Please design the lower cover of a powered hand; we need 150 a year. Datum: centre of the wrist face, y to the fingers, x to the thumb, z out of the back.

It meets the back cover at z = 1.5, whose M2 threads are at (±34.3, 43). The palm frame's underside is at z = -3.2, with M2 threads at (-16.6, 76) and (-2, 76). The wrist end is a 37.4 mm disc. Folding fingers need the space beyond y = 84.6 free, 66 mm wide.

The thumb sweeps through this outline, below z = -7.1: (-7.2, 48.5), (45, 48.5), (45, 82.8), (1.4, 82.8), (1.4, 68), (-7.2, 62.6). Grit that enters there mustn't reach the motors beside it. The frame and its motor plate begin at y = 53; behind them a 0.3 mm steel dust shield, its underside at z = -2.65, roofs the opening back to y = 47 and out to x = 30.6. There its apron hangs down to z = -11.5, round the upper half of the thumb's drive with 0.25 mm of play, but over the drive its bend is cut away for 9 mm, and at each end of that cut a gap lets grit of 1 mm through. A lug of 3.5 mm radius hangs under the frame at x = -12, from y = 55 to 61, its axis at z = -8.5; radii of 5.2 mm widen it at its root. A wheel of 9.6 mm radius, 5 mm wide, turns at x = 12, y = 17, z = -11.5, about y.

The thumb's round drive, 8.7 mm in radius, runs from it to that opening. A grip presses on the cover with up to 120 N. Stay within 90 mm of width and 26 mm below the datum. The outside is white and smooth.

A curved skin with inner walls and pillars, 150 times a year, doesn't pay for a mould. It is sintered in PA12, dome down, and painted white.

The wall is 1.6 mm. Two 6.2 mm pillars stand against the frame's underside, so the load goes into the metal. Two more pillars meet the back cover. All four leave 2.5 mm of plastic under the screw heads, which are sunk from the palm side.

The thumb's opening follows the given outline with rounded corners. Walls 1 mm thick rise from its rim to 0.1 mm under the frame and the dust shield, and make a well. From x = 28.6 a ledge closes it out to the cover's side. Its notch for the thumb's drive has 0.25 mm of play below the drive's axis, but above that it is open to the wall's top. There the shield's apron closes it, but for the two gaps beside the drive's top: grit of 1 mm still reaches the motors, so that need is missed. This cover goes on from below, over the drive, and can't close them; felt must be glued into both, under the shield's roof. Coarse grit stays out of the motors only with the shield and that felt in place. A 1.6 mm wall closes the end behind the folded fingers.

The wrist bore is 37.6 mm, 0.1 mm clear of the disc all round. A 20.1 mm bore leaves 0.45 mm round the wheel. It cuts into the wall on the palm side.

The model, in CadQuery:

```python
"""Palm shell."""

import math
import cadquery as cq

BODY_ROWS = [
    (0, 20.5, 20.5, -20.5, 0, 0, 2.0, 2.0, 2.0),
    (9, 26.0, 21.5, -22.3, 0.5, 4, 2.1, 2.0, 2.6),
    (18, 30.5, 22.0, -23.2, 1, 8, 2.2, 2.0, 2.9),
    (27, 34.0, 22.0, -23.0, 2, 9, 2.3, 2.0, 2.7),
    (36, 36.8, 22.0, -23.0, 2.5, 10, 2.4, 2.1, 2.6),
    (45, 38.6, 21.6, -22.8, 3, 10, 2.5, 2.1, 2.5),
    (54, 39.5, 21.2, -21.2, 3.5, 9, 2.6, 2.2, 2.5),
    (63, 39.5, 20.6, -18.0, 4, 6, 2.8, 2.4, 2.5),
    (72, 38.4, 19.8, -14.4, 4.5, 3, 3.1, 2.7, 2.7),
    (81, 36.8, 18.9, -10.8, 5, 1, 3.5, 3.1, 3.1),
    (91, 34.7, 17.8, -7.4, 5.5, 0, 3.9, 3.5, 3.5),
]
SHELL_WALL = 1.6
SHELL_SEAM = 1.5  # level of the seam between the two shells
SHELL_SCREWS = [(-34.3, 43), (34.3, 43)]  # shell to shell
PALM_SCREWS = [(-16.6, 76), (-2, 76)]  # palm shell to frame
THUMB_WINDOW = [(-7.2, 48.5), (45, 48.5), (45, 82.8), (1.4, 82.8), (1.4, 68), (-7.2, 62.6)]
WELL_WALL, WELL_LEDGE = 1, 28.6  # the walls that close that window up to the frame; x at which their ledge ends beside the thumb
PITCH = 16.6
KNUCKLE_Y, KNUCKLE_Z = 93.5, 8
GAP = 0.3  # round a ball in its socket
BASE_BALL = 8.1
MOTOR_H = 10
GEARBOX = 9
MOTOR_CAN = 15
ENCODER = 5
MOTOR_PLATE = 2
BEARING_W = 3
SCREW_Z = KNUCKLE_Z - 5.3
FRAME_FRONT = KNUCKLE_Y - 9.3
FRAME_REAR = KNUCKLE_Y - 38.5
FRAME_FLOOR = -3.2
TIE_X = -12
TIE_Z = -8.5
TIE_LUG = (3.5, 6)
WHEEL_W = 5
WORM_HALF = 6.5  # half the worm's length between its bearings
WORM_END = WORM_HALF + BEARING_W
WHEEL_ROOM = 9.75
SWING_X = 12
SWING_Z = -11.5
THUMB_Y = 63
CRADLE_WALL = 2.5
CRADLE_REAR = -WORM_END - MOTOR_PLATE - GEARBOX - MOTOR_CAN - ENCODER - 0.5 - CRADLE_WALL
DUST_R = 8.7
DUST_GAP = 0.25
SHIELD_THICK = 0.3
WELL_REAR = THUMB_WINDOW[0][1] - WELL_WALL
SHIELD_Z = SCREW_Z - MOTOR_H / 2 - 0.05 - SHIELD_THICK
SWING_Y = THUMB_Y + CRADLE_REAR - WHEEL_W / 2  # the middle of the wheel
WINDOW_TOP = SWING_Z + 4.4
PLATFORM_D = 37.4


def polar(radius, angle):
    return radius * math.cos(math.radians(angle)), radius * math.sin(math.radians(angle))


def at_y(y, x=0, z=0):
    """A sketch plane across the hand: its x and y are the hand's x and z, and it looks backward."""
    return cq.Workplane("XZ", origin=(x, y, z))


def at_z(z):
    return cq.Workplane("XY", origin=(0, 0, z))


def tie_lug(y, x, z, radius, length):
    """The lug under the frame, with its rounded corners."""
    fillet = 5.2
    low = FRAME_FLOOR - fillet
    dx, dz = polar(fillet, 45)
    left, right = x - radius, x + radius
    return (
        at_y(y)
        .moveTo(left - fillet, FRAME_FLOOR)
        .threePointArc((left - fillet + dx, low + dz), (left, low))
        .lineTo(left, z)
        .threePointArc((x, z - radius), (right, z))
        .lineTo(right, low)
        .threePointArc((right + fillet - dx, low + dz), (right + fillet, FRAME_FLOOR))
        .close()
        .extrude(-length)
    )


def body_section(k, wall=0.0, shift=0.0):
    """Row k of the body, or of the room a wall's thickness inside it."""
    y, half, back, palm, mid, keel_x, n_back, n_little, n_thumb = BODY_ROWS[k]
    before, after = BODY_ROWS[max(k - 1, 0)], BODY_ROWS[min(k + 1, len(BODY_ROWS) - 1)]
    side, top, bottom = (wall * math.hypot(1, (after[i] - before[i]) / (after[0] - before[0])) for i in (1, 2, 3))
    points = []
    for step in range(24):
        c, s = polar(1, 15 * step + 7.5)
        n, centre = (n_back, 0) if s > 0 else (n_thumb if c > 0 else n_little, keel_x)
        reach = (abs(c) ** n + abs(s) ** n) ** (-1 / n)
        points.append(
            cq.Vector(
                centre + reach * c * (half - side - math.copysign(1, c) * centre),
                y + shift,
                mid + reach * s * (back - top - mid if s > 0 else mid - palm - bottom),
            )
        )
    return cq.Wire.assembleEdges([cq.Edge.makeSpline(points, periodic=True, parameters=list(range(25)))])


def thumb_window(top):
    """The thumb's window as a block, from the level top downward."""
    return at_z(top).polyline(THUMB_WINDOW).close().extrude(-25).edges("|Z").fillet(1.5)


def thumb_well():
    """Walls round the thumb's window, up to the frame and the dust shield, and a ledge from the frame to the shell's side."""
    return (
        thumb_window(SHIELD_Z - 0.1)
        .faces(">Z")
        .wires()
        .toPending()
        .offset2D(WELL_WALL)
        .extrude(-25, combine=False)
        .cut(thumb_window(FRAME_FLOOR - 0.1 - WELL_WALL))
        .cut(thumb_window(0).intersect(cq.Workplane("XY").box(2 * WELL_LEDGE, 200, 100)))
        .cut(
            cq.Workplane("XY", origin=(0, FRAME_REAR - MOTOR_PLATE - DUST_GAP, FRAME_FLOOR - 0.1))
            .box(100, 40, 5, centered=(True, False, False))
        )
        .cut(tie_lug(FRAME_REAR - DUST_GAP, TIE_X, TIE_Z, TIE_LUG[0] + DUST_GAP, TIE_LUG[1] + 2 * DUST_GAP))
        # the thumb's round drive lies in this notch
        .cut(
            at_y(WELL_REAR, SWING_X, SWING_Z + 10)
            .slot2D(20 + 2 * (DUST_R + DUST_GAP), 2 * (DUST_R + DUST_GAP), 90)
            .extrude(2 * WELL_WALL, both=True)
        )
    )


def shell():
    """Both shells as one."""
    last = len(BODY_ROWS) - 1
    inside = cq.Solid.makeLoft(
        [body_section(k, SHELL_WALL, {0: -0.1, last: -SHELL_WALL}.get(k, 0)) for k in range(last + 1)]
    )
    room = (
        cq.Workplane(obj=inside)
        .cut(cq.Workplane("XY").pushPoints(SHELL_SCREWS).circle(2.9).extrude(25, both=True))
        .cut(cq.Workplane("XY").pushPoints(SHELL_SCREWS).rect(5.2, 3).extrude(25, both=True))
        .cut(at_z(FRAME_FLOOR).pushPoints(PALM_SCREWS).circle(3.1).extrude(-20))
        # wall behind the folded fingers
        .cut(
            cq.Workplane("XY", origin=(0, FRAME_FRONT + 0.4 - SHELL_WALL, FRAME_FLOOR - 0.3 - 20))
            .box(90, 20, 20, centered=(True, False, False))
        )
        .cut(thumb_well())
    )
    body = cq.Solid.makeLoft([body_section(k) for k in range(last + 1)])
    return (
        cq.Workplane(obj=body)
        .edges(">Y")
        .chamfer(0.6)
        .cut(room)
        .cut(at_y(-1).circle((PLATFORM_D + 0.2) / 2).extrude(-4))
        .cut(
            cq.Workplane("XY", origin=(0, FRAME_FRONT + 0.4, KNUCKLE_Z + 2 - 30))
            .box(3 * PITCH + 2 * BASE_BALL + 2 * GAP, 20, 30, centered=(True, False, False))
        )
    )


SHELL_FLOOR = 2.5  # under the head of a shell's screw

part = (
    shell()
    .cut(at_z(SHELL_SEAM).box(200, 300, 50, centered=(True, True, False)))
    .cut(thumb_window(WINDOW_TOP))
    # room for the swing wheel
    .cut(
        at_y(SWING_Y, SWING_X, SWING_Z)
        .circle(WHEEL_ROOM + 0.3)
        .extrude((WHEEL_W + 1.2) / 2, both=True)
    )
)
for places, top in ((SHELL_SCREWS, SHELL_SEAM), (PALM_SCREWS, FRAME_FLOOR)):
    part = part.cut(at_z(top).pushPoints(places).circle(1.1).extrude(-5))
    part = part.cut(at_z(top - SHELL_FLOOR).pushPoints(places).circle(2.15).extrude(-25))

result = part
```
